Three rope-drive motors of a hand controller's wrist are mounted side by side on this part, each 19 mm across with a 9 mm pilot and two M2 screws on a 14 mm circle, one above the other. Measured behind the slide's end plate and above the roll axis, their axes are at (63, 20), (39, −20) and (51, 0) mm; M3 posts meet it at (9, 37), (36, 37), (72, 0) and (20, −29), and two 4 mm pins for rope guides at (15, ±9.0). The spools' far ends run in a parallel plate 25 mm away, and each rope pulls with up to 81 N. The hand moves the whole pack, so mass counts; four are made a year.

The ropes pull parallel to the two plates, so a flat plate carries them well and can be thin. It is laser cut from 3.04 mm aluminium, about 77 × 76 mm, with an outline that follows the posts and motors. An opening between the upper posts and the motors saves more weight.

A laser edge is too rough to centre a motor. The 9 mm pilot bores and the guide pins' 3.98 mm press fits are therefore drilled and reamed afterwards, in one jig with the opposite plate, so that each spool runs true between its motor and its far bearing.

The motors' axes are at least 23 mm apart, which leaves 4 mm between their cans. Screws pass through 2.4 mm holes for the motors and 3.4 mm holes for the posts. These only clamp; pilots and pins do the locating.

The model, in FreeCAD:

```python
"""Motor cheek. x runs forward from the back of the slide's end plate, so all that lies behind it is negative; y runs up from the roll axis. The motors sit on the top face."""

import math
import FreeCAD as App
import Part
from FreeCAD import Vector

SHEET_THICK = 3.04
CLEAR = {2: 2.4, 2.5: 2.9, 3: 3.4, 4: 4.5, 5: 5.5, 6: 6.6}  # clearance holes by thread
ROPE = 0.54
SMALL = {"can": (19, 56), "pilot": (9, 1.5), "shaft": (4, 13), "screws": (2, 14, 2), "encoder": (19, 5), "gap": 6.7}
PIN_FIT = 0.02
PACK_ROWS = ((-9, 37), (-36, 37), (-72, 0), (-20, -29))
PACK_OUTLINE = ((-1, 42), (-43, 42), (-76, 29), (-78, -3), (-47, -34), (-14, -34), (-1, -19))
PACK_MOTORS = {"wrist yaw": ((-63, 20), 135), "grip": ((-39, -20), 250), "wrist pitch": ((-51, 0), 225)}  # place, and the angle at which the spool's set screws face, which this plate doesn't use
PULLEYS = {"Small": 13, "Near thumb": 16, "Far thumb": 19, "Large": 22}
GUIDE_Y = -15
GUIDE_PIN = (4, 30)
GUIDE_Z = ((PULLEYS["Small"] + PULLEYS["Large"]) / 2 + ROPE) / 2


def polar(radius, angle, centre=(0, 0)):
    return centre[0] + radius * math.cos(math.radians(angle)), centre[1] + radius * math.sin(math.radians(angle))


def circle_of(diameter, count, start=0, centre=(0, 0)):
    return [polar(diameter / 2, start + 360 * k / count, centre) for k in range(count)]


def through(points, diameter, top):
    """Holes right through a plate, up to its top face."""
    return [Part.makeCylinder(diameter / 2, top, Vector(x, y, 0)) for x, y in points]


def motor_face(motor, centre, top, start=0):
    """Pilot bore and screw holes for a motor."""
    thread, circle, count = motor["screws"]
    return through([centre], motor["pilot"][0], top) + through(circle_of(circle, count, start, centre), CLEAR[thread], top)


def rounded_outline(points, radius, height):
    corners = [Vector(x, y, 0) for x, y in points]
    solid = Part.Face(Part.makePolygon(corners + corners[:1])).extrude(Vector(0, 0, height))
    upright = [e for e in solid.Edges if e.BoundBox.ZLength > height / 2]
    return solid.makeFillet(radius, upright)


PACK_AXLES = [centre for centre, _ in PACK_MOTORS.values()]


def pack_cheek():
    """The guides and spools lie between two of these."""
    cheek = rounded_outline(PACK_OUTLINE, 5, SHEET_THICK)
    window = rounded_outline([(-8, 17), (-8, 30), (-48, 30), (-32, -4), (-25, -4), (-25, 17)], 3, SHEET_THICK)
    holes = through(PACK_ROWS, CLEAR[3], SHEET_THICK)
    holes += through([(GUIDE_Y, k * GUIDE_Z) for k in (-1, 1)], GUIDE_PIN[0] - PIN_FIT, SHEET_THICK)
    return cheek.cut([window] + holes)


cheek = pack_cheek()
for centre in PACK_AXLES:
    cheek = cheek.cut(motor_face(SMALL, centre, SHEET_THICK, 90))

result = cheek
Part.show(result)
```
